This member runs along the foot of a spraying robot's battery bay and ties together the two posts of the door opening. Measured from its middle lengthwise and from the machine's centre line sideways, two posts 40 mm square stand on it at 456 mm each way, covering 238 to 278 mm; the side door's folded foot rests on it from 278 to 308 mm and takes three M5 screws at 295 mm, one in the middle and one 433 mm each way; and two cross members 40 mm high meet its inner side at 140 mm each way, each bringing 200 N from the batteries. Its top lies 170 mm above the floor and nothing may hang below 130 mm, the air is damp with spray, and we need 60 a year.

The top has to carry the posts and, outside them, the door's foot: 70 mm in all. An 80 × 40 mm box tube covers 230 to 310 mm, so both land on one flat face, and its height fills the 40 mm allowed.

It is S235 with 2 mm walls, sawn to 952 mm so that its ends are flush with the posts' outer faces. The crosses' loads act 316 mm from the posts: 200 × 0.316 = 63 N·m, or about 10 MPa. Stiffness and weldability set the wall, not strength.

A closed tube can't take a loose nut, so three 7 mm holes in the top wall receive M5 rivet nuts. They lie 25 mm outside the tube's centre line, under the door's screws. The holes are drilled in a jig, and the rail is powder coated after welding, with the holes masked.

The part in build123d (millimetres):

```python
"""Bottom rail. The origin is the tube's middle, 270 mm from the machine's centre line and 150 mm above the floor; X runs along it, Y outward and Z up."""

from build123d import *

X = Vector(1, 0, 0)
Z = Vector(0, 0, 1)
CUT = Mode.SUBTRACT
RIVET_NUT = {5: 7, 8: 11}
TUBE = 40
TUBE_WALL = 2
DOOR_POST_X = 456
BOTTOM_RAIL_W, BOTTOM_RAIL_Y, BOTTOM_RAIL_L = 80, 270, 2 * DOOR_POST_X + TUBE
DOOR_TOP_XS = (-433, 0, 433)
DOOR_FOOT_Y = 295


def seat(at, z=Z, x=None):
    """A place with its Z along z."""
    z = Vector(z).normalized()
    return Plane(origin=at, z_dir=z, x_dir=x or (X if abs(z.Z) > 0.99 else Z.cross(z))).location


def tube_section(w, h, wall):
    with BuildSketch() as sketch:
        RectangleRounded(w, h, 2 * wall)
        RectangleRounded(w - 2 * wall, h - 2 * wall, wall, mode=CUT)
    return Plane.YZ * sketch.sketch


def holes(d, places, depth=None):
    """Holes from each place: through all, or to a depth each way."""
    with Locations(*places):
        Hole(d / 2, depth)


BOTTOM_RAIL_HOLES = [(seat((x, DOOR_FOOT_Y - BOTTOM_RAIL_Y, TUBE / 2)), RIVET_NUT[5]) for x in DOOR_TOP_XS]
length = BOTTOM_RAIL_L
w = BOTTOM_RAIL_W
h = TUBE
wall = TUBE_WALL
drilled = BOTTOM_RAIL_HOLES

with BuildPart() as tube:
    extrude(tube_section(w, h, wall), length / 2, both=True)
    for place, d in drilled:
        holes(d, [place], 2 * wall)

result = tube.part
```
